- Carries four 12 mm reflective balls by which a tracking camera finds a surgical cart.
- Each ball has an M3 post, 4 mm of thread, with a 5 mm collar.
- The camera tells the balls apart by distance: all six spacings must differ by 5 mm or more.
- The frame is screwed to an 11 mm wide lever with two M4 threads, 98 and 112 mm from the lever's pivot (the datum). A 30 mm clamping knob sits on the pivot.
- The spacings must hold to 0.03 mm over a 10 K change in temperature.
- It hangs beside the patient, gets knocked, and is wiped with disinfectant.
- Needed: 60 a year.

The ball pattern comes first. An uneven kite gives spacings of 81, 111, 116, 126, 159 and 216 mm; the closest two differ by 5.5 mm.

Temperature then picks the metal. Over 216 mm and 10 K aluminium grows 0.05 mm and titanium 0.02 mm. Titanium also stands disinfectant, and at 4 mm thick the frame stays under an estimated 0.1 kg, so it hardly loads the lever.

A flat piece needs only a laser cut, and the holes are drilled and tapped in a jig, which fixes the spacings. Ribs 6 mm wide join the corners, and 5 mm spokes run to a 20 mm hub, so the kite can't fold in its plane. Each corner is a 14 mm disc round its M3 thread, which gives the post's collar a full seat. A 13 mm wide pad takes the two M4 screws. The nearest corner is 84 mm from the pivot, well clear of the knob.

The part in FreeCAD (millimetres):

```python
"""Reference frame. The origin is its first corner, 84 mm out from the lever's pivot along the lever, which runs at 136 degrees to x; z = 0 lies on the lever, and the balls stand on top."""

import math
import FreeCAD as App
import Part
from FreeCAD import Vector


def polar(radius, angle):
    return Vector(radius * math.cos(math.radians(angle)), radius * math.sin(math.radians(angle)), 0)


CLEAR = {2: 2.4, 2.5: 2.9, 3: 3.4, 4: 4.5, 5: 5.5, 6: 6.6, 8: 9, 10: 11, 12: 13}
STRUT_LEVER_ANGLE = 136
KITE = [Vector(0, 0, 0), Vector(47, 117, 0), Vector(-98, 52, 0), Vector(-113, -28, 0)]  # marker spots; their six spacings differ by 5 or more, as the tracker asks
KITE_HUB, KITE_T, KITE_RIB = Vector(-37, 40, 0), 4, 6


def link(a, b, radius):
    """Two round ends and their common tangents."""
    along = (b - a).normalize() * radius
    side = Vector(-along.y, along.x, 0)
    wire = Part.Wire([
        Part.Arc(a + side, a - along, a - side).toShape(),
        Part.LineSegment(a - side, b - side).toShape(),
        Part.Arc(b - side, b + along, b + side).toShape(),
        Part.LineSegment(b + side, a + side).toShape(),
    ])
    return Part.Face(wire).extrude(Vector(0, 0, KITE_T))


KITE_SCREWS = [polar(reach, STRUT_LEVER_ANGLE) for reach in (14, 28)]  # from the frame's first corner


def make_reference_frame():
    pieces = []
    for corner, following in zip(KITE, KITE[1:] + KITE[:1]):
        pieces.append(link(corner, following, KITE_RIB / 2))
        pieces.append(link(corner, KITE_HUB, KITE_RIB / 2 - 0.5))
        pieces.append(Part.makeCylinder(14 / 2, KITE_T, corner))
    pieces.append(Part.makeCylinder(20 / 2, KITE_T, KITE_HUB))
    pieces.append(link(*KITE_SCREWS, 6.5))
    frame = pieces[0].multiFuse(pieces[1:]).removeSplitter()

    holes = [Part.makeCylinder(3 / 2, KITE_T, spot) for spot in KITE]
    holes += [Part.makeCylinder(CLEAR[4] / 2, KITE_T, spot) for spot in KITE_SCREWS]
    for hole in holes:
        frame = frame.cut(hole)
    return frame.removeSplitter()


result = make_reference_frame()
Part.show(result)
```
